One leg of a 36 kg drone's landing gear runs from a socket under the arms to a ground runner. From the body's middle at arm height, z up, the socket is vertical at (157.1,148.5), has a 20.1 mm bore from z −30 to −64, and a level M4 cross bolt at z −50, 35.7° from x. A brace is screwed on at (186.4,182.9,−203) by two M3 screws 16 mm apart along the leg, directed along (−0.95,0.11,−0.28); the leg there slopes 19° sideways and 22° lengthways. The lower end, at (308.3,165,−557), points along −y onto a 15.7 mm spigot with an M4 screw 12 mm from the end, on the side toward the body. A foam sleeve of 19 mm bore covers the lower bend. Landing pushes up 177 N near (308,222). The drone needs two, so 800 a year, for wet fields.

Socket, brace and runner lie on three straight lines, so one tube with two bends can join them without any fittings between. I use 6061 tube, 20 mm outside with 2 mm walls, bent in the softer T4 state and then aged to T6. Bending it hard would risk cracks.

The landing load acts about 168 mm from the socket: 177 × 168 / 464 mm³ = 64 MPa. T6 yields near 240 MPa, which leaves room for the holes' stress peaks and for worse landings.

The 16 mm bore takes the spigot. Both bends have a 50 mm radius, 2.5 times the tube's diameter, so a single former makes them. The upper one turns 28° and the lower one 111°. The upper bend begins more than 40 mm below the socket's mouth, so the tube is straight where it is gripped.

The holes are drilled after ageing, in a jig, since bends vary. The tube is then anodised.

CAD program (build123d, mm):

```python
"""Right leg."""

import math
from build123d import *

ARMS = 6
ARM_HEIGHT = 575
CLEAR = {3: 3.4, 4: 4.5, 5: 5.5}
RING_AT = [243, 222, 222] * 2
RING_EAR = 29
STRUT_Z = -12
SIDE_EAR = Vector(RING_AT[0], RING_EAR, STRUT_Z)
FORE_EAR = Vector(RING_AT[1], -RING_EAR, STRUT_Z).rotate(Axis.Z, 360 / ARMS)
LEG_ALONG = 36  # from the ear on the slanted arm
SOCKET_FLOOR = -30
LEG_BOLT_Z = -50
LEG_D, LEG_WALL, LEG_BEND_R, KNEE_Z, SPLAY, RAKE, LEG_END_Y = 20, 2, 50, -118, 19, 22, 165
FOAM_D = 36
SKID_Z = FOAM_D / 2 - ARM_HEIGHT
LEG_TOP = FORE_EAR + (SIDE_EAR - FORE_EAR).normalized() * LEG_ALONG
LEG_WAY = Vector(math.tan(math.radians(SPLAY)), math.tan(math.radians(RAKE)), -1)
KNEE = Vector(LEG_TOP.X, LEG_TOP.Y, KNEE_Z)
HEEL = KNEE + LEG_WAY * (KNEE_Z - SKID_Z)
COUPLER_SCREW = 12
FOOT_Z = -203
FOOT_PITCH = 16
GEAR_OUT = Vector(0, math.cos(math.radians(RAKE)), math.sin(math.radians(RAKE)))  # square to the plane of the rear legs
FOOT_AT = KNEE + LEG_WAY * (KNEE_Z - FOOT_Z)
FOOT_IN = LEG_WAY.cross(GEAR_OUT).normalized() * -1


def bore(d, at, along, depth, point=False):
    """What a drill takes away, from a place along a direction."""
    section = [(0, 0), (d / 2, 0), (d / 2, depth), (0, depth + 0.3 * d * point)]
    return Plane(Vector(*at), z_dir=Vector(*along)) * Solid.revolve(Face(Wire.make_polygon([(r, 0, z) for r, z in section])), 360, Axis.Z)


def flipped(v, sx, sy=1):
    return Vector(sx * v.X, sy * v.Y, v.Z)


STRUT_WAY = (SIDE_EAR - FORE_EAR).normalized()
LEG_BOLT_WAY = Vector(-STRUT_WAY.Y, STRUT_WAY.X, 0)  # outward, square to the strut


def leg_corners(hand):
    """The rear leg on the right (hand 1) or left."""
    return [flipped(p, hand) for p in (Vector(KNEE.X, KNEE.Y, SOCKET_FLOOR), KNEE, HEEL, Vector(HEEL.X, LEG_END_Y, SKID_Z))]


def leg_holes(hand):
    holes = [(CLEAR[4], Vector(KNEE.X, KNEE.Y, LEG_BOLT_Z) + LEG_BOLT_WAY * LEG_D / 2, -LEG_BOLT_WAY, LEG_D), (CLEAR[4], Vector(HEEL.X - LEG_D / 2, LEG_END_Y + COUPLER_SCREW, SKID_Z), Vector(1, 0, 0), 4)]
    for s in (1, -1):
        at = FOOT_AT + LEG_WAY.normalized() * s * FOOT_PITCH / 2 - FOOT_IN * LEG_D / 2
        holes.append((CLEAR[3], at, FOOT_IN, LEG_D))
    return [(d, flipped(at, hand), flipped(way, hand), depth) for d, at, way, depth in holes]


def leg_path(hand):
    with BuildLine() as path:
        FilletPolyline(*leg_corners(hand), radius=LEG_BEND_R)
    return Wire(path.edges())


path = leg_path(1)
outside = LEG_D
inside = LEG_D - 2 * LEG_WALL
holes = leg_holes(1)

with BuildPart() as part:
    with BuildSketch(Plane(path @ 0, z_dir=path % 0)):
        Circle(outside / 2)
        Circle(inside / 2, mode=Mode.SUBTRACT)
    sweep(path=path)
    for d, at, way, depth in holes:
        add(bore(d, at - way, way, depth + 2), mode=Mode.SUBTRACT)

result = part.part
```
